- Core of an electromagnet that pulls a spinning steel disc along its axis. Two face each other across the disc in every pump: 1,200 a year.
- Datum: pole face, z 0, on the axis. Angles run round it from -Y.
- Disc: 44 mm across, 0.4 mm away. Pull needed: 44 N, steady.
- Coil: 25.4 mm inside, 38.6 mm outside, 9.5 mm long; its two leads leave sideways at 0°.
- A 15 mm sleeve or a 13 mm hexagon nut turns inside the core.
- Seat: bore 56 mm, flat at the back. Four M3 screws pass through at r 25, at 45° and every 90°.
- One core also holds a 12 x 24 mm ball bearing at its back by the outer ring; the inner ring must turn free.
- Dry nitrogen at low pressure, perhaps damp when opened.

A steady pull lets the core be solid, so plain S235 is turned and milled instead of stacking laminations. Nickel keeps it from rusting.

The coil lies in a groove 25 to 39 mm across and 10 mm deep. The inner pole has 236 mm² and the outer one, less its slot, about 310 mm² facing the disc, so 44 N takes about 0.12 mWb. Behind the groove 2.5 mm of steel remains, 196 mm² at its narrowest, which carries that flux at 0.62 T, far from saturation.

The 18 mm bore clears sleeve and nut by about 1.5 mm. At the back it opens to 21 mm, so the core presses on the bearing's outer ring only.

At 55.9 mm outside, the core slides into its seat. The 3.4 mm screw holes lie beyond the disc's edge and take nothing from the working pole area. A 6 mm slot, as deep as the groove, leads the wires out.

The model, in OpenSCAD:

```openscad
// Pot core. Its pole face is z = 0; the leads leave through the slot, and the back clears the backup bearing's inner ring.

$fn = 192;

CLEAR_M3 = 3.4;
PLAY = 0.05;
EDGE = 0.5;
POLE_EDGE = 0.3;
BORE_EDGE = 1.5;
POT_R = 28;
POT_BORE = 9;
POT_H = 12.5;
POT_GROOVE = [12.5, 19.5];
POT_DEEP = 10;
LEAD_SLOT = 6;
POT_SCREWS_R = 25;
eps = 0.01;

module pot_body() {
    r = POT_R - PLAY;
    rotate_extrude()
        polygon([
            [POT_BORE + POLE_EDGE, 0],
            [r - POLE_EDGE, 0],
            [r, POLE_EDGE],
            [r, POT_H - EDGE],
            [r - EDGE, POT_H],
            [POT_BORE + BORE_EDGE, POT_H],
            [POT_BORE, POT_H - BORE_EDGE],
            [POT_BORE, POLE_EDGE]
        ]);
}

module pot_groove() {
    difference() {
        circle(POT_GROOVE[1]);
        circle(POT_GROOVE[0]);
    }
}

module lead_slot() {
    translate([-LEAD_SLOT / 2, -(POT_GROOVE[0] + POT_GROOVE[1]) / 2 - POT_R])
        square([LEAD_SLOT, POT_R]);
}

module pot() {
    difference() {
        pot_body();
        translate([0, 0, -eps])
            linear_extrude(POT_DEEP + eps) {
                pot_groove();
                lead_slot();
            }
        for (a = [45:90:315])
            rotate(a)
                translate([POT_SCREWS_R, 0, -eps])
                    cylinder(d = CLEAR_M3, h = POT_H + 2 * eps);
    }
}

pot();
```
